This tray carries a robot's control units, 5 kg in all, inside a dry shell. Datum: its centre, x lengthwise.

It rests on four 18 mm rubber mounts with M4 threads at (±360, ±190). Units are screwed down from above with M4, at these x positions:
- y -193: 232, 344
- y -183: -115, 7, 89, 211
- y -143: -346, -134
- y 0: 81, 179
- y 168: -146, -4
- y 173: -334, -182
- y 183: 89, 201
- y 195: 222, 344

And at these y positions:
- x -330: -11, 71
- x 335: -93, -11, 8, 106

A circuit board needs M3 standoffs at x -95, -20 and 55, y ±45. Leads drop through 56 mm grommets at (-215, 0), (225, 0) and (48, ±185).

Stay within x ±400 and y ±290. Bumps reach 3 g. 200 a year.

Everything hangs between mounts 720 mm apart, so stiffness decides the shape. A flat 2 mm sheet, 450 mm wide, would sag about 16 mm under 7 kg of units and tray. Folding both long edges up 22 mm raises the section's stiffness about forty times, and the edges' sag falls to 5 x 68 N x 720³ / (384 x 70,000 x 11,900) = 0.4 mm, before the holes are counted. At 3 g the edges see about 31 MPa. Crosswise the sheet is still flat: with the load spread evenly, its middle sags another 5 x 68 N x 450³ / (384 x 70,000 x 497) = 2.3 mm between the edges. At 3 g that grows to 7 mm and 23 MPa, from which 5052 springs back.

The sheet is 5052, laser-cut with all its holes in one go and then folded twice. It is 745 mm long, which leaves 12.5 mm beyond the mounts' centres.

The units are screwed from above, so their threads must stay in the tray: 24 holes of 5.4 mm take self-clinching M4 nuts, and six of 4.2 mm take the board's standoffs. The mounts' screws pass 4.5 mm holes. Four 56 mm holes hold the grommets. The ends stay flat.

The model, in OpenSCAD:

```openscad
// Tray.

$fn = 96;
eps = 0.01;

tube = 25;
post_x = 360;
damper_y = 190;
damper_hole_d = 4.5;
tray_t = 2;
tray_h = 22;
tray_ways = [[-215, 0], [225, 0], [48, -185], [48, 185]];
tray_way_d = 56;
// centre, turn, size
tray_units = [
    [[-240, -143], 180, [200, 150, 60]],  // Computer
    [[-258, 173], 0, [140, 90, 30]],      // Network switch
    [[-75, 168], 0, [130, 100, 35]],      // Radio terminal
    [[145, 183], 0, [100, 70, 30]],       // Satellite receiver
    [[-54, -183], 180, [110, 70, 30]],    // Converter 24 V
    [[150, -183], 180, [110, 70, 30]],    // Converter 12 V
    [[335, -52], -90, [70, 50, 65]],      // Contactor
    [[288, -193], 180, [100, 50, 60]],    // Fuse box
    [[283, 195], 0, [110, 45, 95]],       // Safety relay
    [[-330, 30], 90, [70, 50, 30]],       // Gas sensor
    [[335, 57], -90, [86, 50, 40]],       // Charge relay
    [[130, 0], 0, [86, 50, 40]],          // Dock relay
];
unit_ear = [12, 24, 2];  // at each end of a unit, screwed from above
main_board_at = [-20, 0];
clinch_hole_m3 = 4.2;
clinch_hole_m4 = 5.4;

x = post_x + tube / 2;
y = 225;
bend_r = tray_t;  // inner radius

// The points at +-u and +-v about the origin.
function grid(u, v) = [
    for (a = u == 0 ? [0] : [-u, u], b = v == 0 ? [0] : [-v, v]) [a, b]
];

main_board_holes = concat(grid(75, 45), grid(0, 45));

// A section of half width w from z0 to z1, with its lower corners rounded.
module trough(w, z0, z1, r) {
    hull() {
        for (s = [-1, 1])
            translate([s * (w - r), z0 + r]) circle(r);
        translate([-w, z0 + r]) square([2 * w, z1 - z0 - r]);
    }
}

module folded_section() {
    difference() {
        trough(y, 0, tray_h, bend_r + tray_t);
        trough(y - tray_t, tray_t, tray_h + eps, bend_r);
    }
}

module drill(points, d) {
    for (p = points)
        translate([p[0], p[1], -eps]) cylinder(d = d, h = tray_t + 2 * eps);
}

difference() {
    translate([-x, 0, 0])
        rotate([90, 0, 90])
            linear_extrude(2 * x) folded_section();

    drill(grid(post_x, damper_y), damper_hole_d);
    for (unit = tray_units)
        translate(unit[0])
            rotate(unit[1])
                drill(grid((unit[2][0] + unit_ear[0]) / 2, 0), clinch_hole_m4);
    translate(main_board_at) drill(main_board_holes, clinch_hole_m3);
    drill(tray_ways, tray_way_d);
}
```
